The inner end of an actuator's 9.525 mm output shaft runs in this plain bearing, which also stops the shaft from being pushed into the body. Take the face that meets the shaft's 12.5 mm collar as the datum. The aluminium body has a chamber 21.2 mm across whose floor is 1.5 mm behind the datum; from there a 12.7 mm bore runs on to the body's rear face, 9.9 mm behind the datum. The bearing is fitted from the chamber side and must stay put without screws. Customers may bolt a flat plate to the rear face, and it must not disturb the bearing. Loads are 852 N across the shaft at rest and 111 N along it toward the rear. The running bore should end at 9.56 mm once fitted. There is no greasing in service, and 5,000 a year are needed.

The thrust pushes the bearing the same way as it is fitted, so a flange on the chamber floor can carry it and a press fit is enough to hold it. The flange is 15 mm across and 1.5 mm thick. The collar bears on about 41 mm² of it, so 111 N gives 2.7 MPa.

It is pressed from iron-copper powder with its flange, sintered, skimmed in one chucking so that bore and outside agree, and filled with oil. The outside is 12.74 mm, for 0.04 mm of interference. The bore is made 9.585 mm, because pressing in closes it. The aluminium gives as well, so the bore closes by only about 0.025 mm, to the 9.56 mm asked for. Made at 9.6 mm, it would end at 9.575 mm, 0.015 mm too wide.

The overall length is 9.6 mm. That leaves the end 0.3 mm under the body's rear face, so a plate bolted there can't push the bushing forward onto the collar. Chamfers of 0.3 mm lead the bushing into its seat and the shaft into the bore.

The model, in build123d:

```python
"""Rear bushing."""

from build123d import *

INCH = 25.4
LEAD_IN = 0.3  # chamfer of bores and of what goes into them
BLOCK_W = 34.8
REAR_SEAT_D = INCH / 2
THRUST_Y = 7.5  # from the body's middle back to the flange's thrust face
CHAMBER_FLOOR_Y = -9
REAR_BORE = 9.585  # 0.3774 in, before pressing in closes it by about 0.025
REAR_BUSH_D = REAR_SEAT_D + 0.04  # press fit
REAR_BUSH_SUNK = 0.3  # under the rear face, so that a mounting plate can't push it in
REAR_BUSH_L = BLOCK_W / 2 - THRUST_Y - REAR_BUSH_SUNK
FLANGE_D, FLANGE_T = 15, -CHAMBER_FLOOR_Y - THRUST_Y  # carries the thrust


def half_section(*corners):
    """The half section of a round piece about z. A corner is (diameter, z), or (diameter, z, chamfer)."""
    with BuildSketch(Plane.XZ, mode=Mode.PRIVATE) as section:
        with BuildLine():
            Polyline([(d / 2, z) for d, z, *_ in corners], close=True)
        make_face()
        for d, z, size in (corner for corner in corners if len(corner) == 3):
            chamfer(section.vertices().sort_by_distance((d / 2, z, 0))[0], size)
    return section.sketch


with BuildPart() as bushing:
    revolve(half_section(
        (REAR_BORE, 0, LEAD_IN), (FLANGE_D, 0), (FLANGE_D, FLANGE_T), (REAR_BUSH_D, FLANGE_T),
        (REAR_BUSH_D, REAR_BUSH_L, LEAD_IN), (REAR_BORE, REAR_BUSH_L, LEAD_IN)), Axis.Z)

result = bushing.part
```
